On a folding pedal exerciser this part carries a leg's pivot at the end of a fixed arm, and stops and locks the open leg in line with the arm; both are box tube, 38.1 mm wide and 19.05 mm high with 2.4 mm corners. Measured from the pivot axis, the tubes' middle lies 7.5 mm above, the arm ends 11 mm short, a 6 mm lock pin rises through the leg's top 17.5 mm beyond, and a cover leaves room 43.9 mm wide and 20.5 mm high, less the ribs with which it rests on this part at 19.3 mm; on the axis sit an M5 screw with a 44 mm plain shank, the leg's 38.25 mm long eye, and a disc spring (0.6 mm thick, 0.95 mm high when free) that needs 0.7 mm after painting. Pedalling turns the leg up against the stop with 27 N m, a pull on the leg puts 740 N on the pin along the arm, the leg must swing 145 degrees down and under, and 200,000 are needed a year for indoor use.

The stop, the lock and both ends of the pivot can all be faces of one channel: a web over the tubes and a cheek on each side. At 200,000 a year it comes from a progressive die, in 2.28 mm S235, and is welded to the arm.

The web overlaps the arm by 27 mm for the weld and runs 25 mm past the pivot, where the leg's top presses on it with 27 N m / 25 mm = 1.1 kN. The 6.6 mm lock hole leaves 4.2 mm of steel to the web's end.

The cheeks stand 39.1 mm apart, which leaves 0.85 mm beside the eye for the disc spring before painting. They are deepest at the pivot, with at least 4.5 mm of steel round the 5.3 mm hole, and slope up beyond it. The inner corners have a 2.28 mm radius, just under the tube's 2.4, so the tube seats flat on the web. Outside, the channel is 43.7 mm wide, within the cover and the screw's plain shank.

CAD program (CadQuery, mm):

```python
"""Hinge bracket. x runs from the pivot axis toward the leg, z up from the tubes' middle, 7.5 above that axis."""

import cadquery as cq

TUBE_W = 38.1
TUBE_H = 19.05
PIVOT_Z = -7.5
PIVOT_HOLE = 5.3
PIN_X = 17.5
PLUG_END = 54
SHEET, BRACKET_IN, LOCK_HOLE = 2.28, 39.1, 6.6
CHEEK = [(-38, -3, 3), (1, -16, 7), (25, 4, 3)]  # x, z, corner radius
BRACKET_HALF, BRACKET_TOP = BRACKET_IN / 2 + SHEET, TUBE_H / 2 + SHEET


def channel(width, top, radius):
    """A long block from -TUBE_H up to top, with its upper edges rounded."""
    return (
        cq.Workplane("XY", origin=(0, 0, -TUBE_H))
        .box(2 * PLUG_END, width, top + TUBE_H, centered=(True, True, False))
        .edges("|X and >Z")
        .fillet(radius)
    )


# Side view of the cheeks, across the whole width
cheek = (
    cq.Workplane("XZ", origin=(0, TUBE_W, 0))
    .polyline(
        [(CHEEK[0][0], TUBE_H)]
        + [(x, z) for x, z, _ in CHEEK]
        + [(CHEEK[-1][0], TUBE_H)]
    )
    .close()
    .extrude(2 * TUBE_W)
)
for x, z, radius in CHEEK:
    cheek = cheek.edges(cq.selectors.NearestToPointSelector((x, 0, z))).fillet(radius)

pivot_hole = (
    cq.Workplane("XZ", origin=(0, TUBE_W, PIVOT_Z))
    .circle(PIVOT_HOLE / 2)
    .extrude(2 * TUBE_W)
)
lock_hole = (
    cq.Workplane("XY", origin=(PIN_X, 0, 0))
    .circle(LOCK_HOLE / 2)
    .extrude(TUBE_H)
)

bracket = (
    channel(2 * BRACKET_HALF, BRACKET_TOP, 2 * SHEET)
    .cut(channel(BRACKET_IN, TUBE_H / 2, SHEET))
    .intersect(cheek)
    .cut(pivot_hole)
    .cut(lock_hole)
)

result = bracket
```
